This part joins the blade of a robotic mower to its motor shaft, turning at 3,000 rpm. Heights are from the blade's underside.

Neighbours:
- Shaft: 8 mm, with a flat 0.5 deep, ending at 0. Its end is tapped M4 for a screw with a 12 mm washer. The motor's pilot ends at 20.
- Blade: 2 mm thick, with a centre hole of 12.2 and four M5 screws on a 30 mm circle, put in from below.
- Seal: a 15 mm lip that runs at about 16.5. Its holder's lower end is at 11.5.

Demands:
- Torque 0.35 N m at peak, with sudden blows from stones.
- 200 N upward if the mower is set down on a stump.
- The blade must run true, and be changed without taking the hub off.
- Wet grass; 4,000 a year.

Everything here has to share one axis, so it is turned from bar. Stainless 303 cuts cleanly and doesn't rust under wet clippings. The neck and the bore are cut in one chucking, so the seal's track runs true to the shaft.

The 15 mm neck reaches up to 19.3, past the seal's lip and 0.7 mm short of the motor. Below it is a flange, 42 mm across. Its 8 mm thickness gives the M5 screws a long thread, so the blade can be changed many times. A 12 mm pilot, as deep as the blade is thick, centres the blade; the screws only clamp it.

An M4 set screw in the flange bears on the shaft's flat and carries the torque. The washer under the shaft's end keeps the hub from dropping off. Upward, the set screw alone holds it. If a hard blow on a stump made it slip, the neck would meet the motor's pilot after 0.7 mm.

The part in CadQuery (millimetres):

```python
"""Blade hub."""

import cadquery as cq

BLADE_T = 2
BLADE_PCD = 30
BLADE_PILOT = 12
HUB_D, HUB_FLANGE_TOP, HUB_NECK, HUB_TOP, HUB_SET_Z, HUB_SET_THREAD = 42, 10, 15, 19.3, 6, 12
SHAFT_D = 8

hub = (
    cq.Workplane("XZ")
    .polyline([
        (SHAFT_D / 2 + 0.01, 0),
        (BLADE_PILOT / 2 - 0.4, 0),
        (BLADE_PILOT / 2, 0.4),
        (BLADE_PILOT / 2, BLADE_T),
        (HUB_D / 2, BLADE_T),
        (HUB_D / 2, HUB_FLANGE_TOP - 0.5),
        (HUB_D / 2 - 0.5, HUB_FLANGE_TOP),
        (HUB_NECK / 2, HUB_FLANGE_TOP),
        (HUB_NECK / 2, HUB_TOP - 1),
        (HUB_NECK / 2 - 0.5, HUB_TOP),
        (SHAFT_D / 2 + 0.01, HUB_TOP),
    ])
    .close()
    .revolve(360, (0, 0, 0), (0, 1, 0))
)

blade_screws = (
    cq.Workplane("XY")
    .polarArray(BLADE_PCD / 2, 45, 360, 4)
    .circle(2.5)
    .extrude(HUB_TOP)
)

set_screw = (
    cq.Workplane("XZ", origin=(0, 0, HUB_SET_Z))
    .circle(2)
    .extrude(-HUB_SET_THREAD)
)
set_screw_clearance = (
    cq.Workplane("XZ", origin=(0, HUB_SET_THREAD, HUB_SET_Z))
    .circle(2.25)
    .extrude(-(HUB_D - HUB_SET_THREAD))
)

result = hub.cut(blade_screws).cut(set_screw).cut(set_screw_clearance)
```
